- Links the two legs on one side of a drone's landing gear and carries the ends of two cross bars, on which the tank rests.
- Datum: the rail's middle.
- Each end sits in a leg fitting bored 18.2 mm, with its mouth at 35.6 mm and its floor at 59.1 mm. The leg's axis crosses at 69.6 mm.
- The cross bars' fittings slide over the rail at ±20 mm. They are 26 mm long, bored 18.2 mm, each with a vertical M3 bolt.
- Load in flight: 140 N at each cross bar. Hard landings at 1 m/s bring several times that, and the rail must spring back.
- Mud, pesticide and rinse water.
- 600 a year.

Fittings slide on from the ends, so this has to be a plain straight tube of 18 mm. It is sawn to 118 mm, a fraction under the distance between the two floors, then drilled and anodised.

For strength I take the span out to the legs' axes, which is the harsh case: 140 N × 49.6 mm = 6.9 N m. A 1.5 mm wall, less the bolt holes in its top and bottom, has a section modulus of about 224 mm³, so 31 MPa. Ten times that load on landing would still be below the yield of 7075-T6, near 500 MPa. A softer alloy would take a set sooner.

The two bolt holes are 3.2 mm and go straight through, at 39 and 79 mm from one end. They sit under the cross bars' fittings, so the fittings can neither slide nor turn.

CAD program (FreeCAD, mm):

```python
"""Side rail, along x from one end, with z up. Its middle, the brief's datum, is at x = 59."""

import math
import FreeCAD as App
import Part
from FreeCAD import Vector

GEAR_D, GEAR_WALL = 18, 1.5
SKID_Z = 15
TEE_Y, LEG_LEAN, LEG_SPLAY = 77, 23, 3.7
RAIL_Z, CROSS_Y = 120, 20
TEE_FLOOR = 10.5
TEE_BOLT_HOLE = 3.2
LEG_TILT = math.degrees(math.acos(math.cos(math.radians(LEG_LEAN)) * math.cos(math.radians(LEG_SPLAY))))
LEG_RISE = math.cos(math.radians(LEG_TILT))
RAIL_UP = (RAIL_Z - SKID_Z) / LEG_RISE  # along a leg
RAIL_Y = TEE_Y - RAIL_UP * math.sin(math.radians(LEG_SPLAY))
RAIL_L = math.floor(2 * (RAIL_Y - TEE_FLOOR))


def bolt_holes(*places, d=TEE_BOLT_HOLE):
    return [Part.makeCylinder(d / 2, GEAR_D + 2, Vector(x, 0, -GEAR_D / 2 - 1)) for x in places]


RAIL_BORES = bolt_holes(RAIL_L / 2 + CROSS_Y, RAIL_L / 2 - CROSS_Y)
d = GEAR_D
wall = GEAR_WALL
length = RAIL_L
bores = RAIL_BORES

outside = Part.makeCylinder(d / 2, length, Vector(0, 0, 0), Vector(1, 0, 0))
inside = Part.makeCylinder(d / 2 - wall, length, Vector(0, 0, 0), Vector(1, 0, 0))
part = outside.cut(inside)
part.rotate(Vector(0, 0, 0), Vector(1, 0, 0), 90)  # turns the seams clear of the bolt holes
part = part.cut(bores)

result = part
Part.show(result)
```
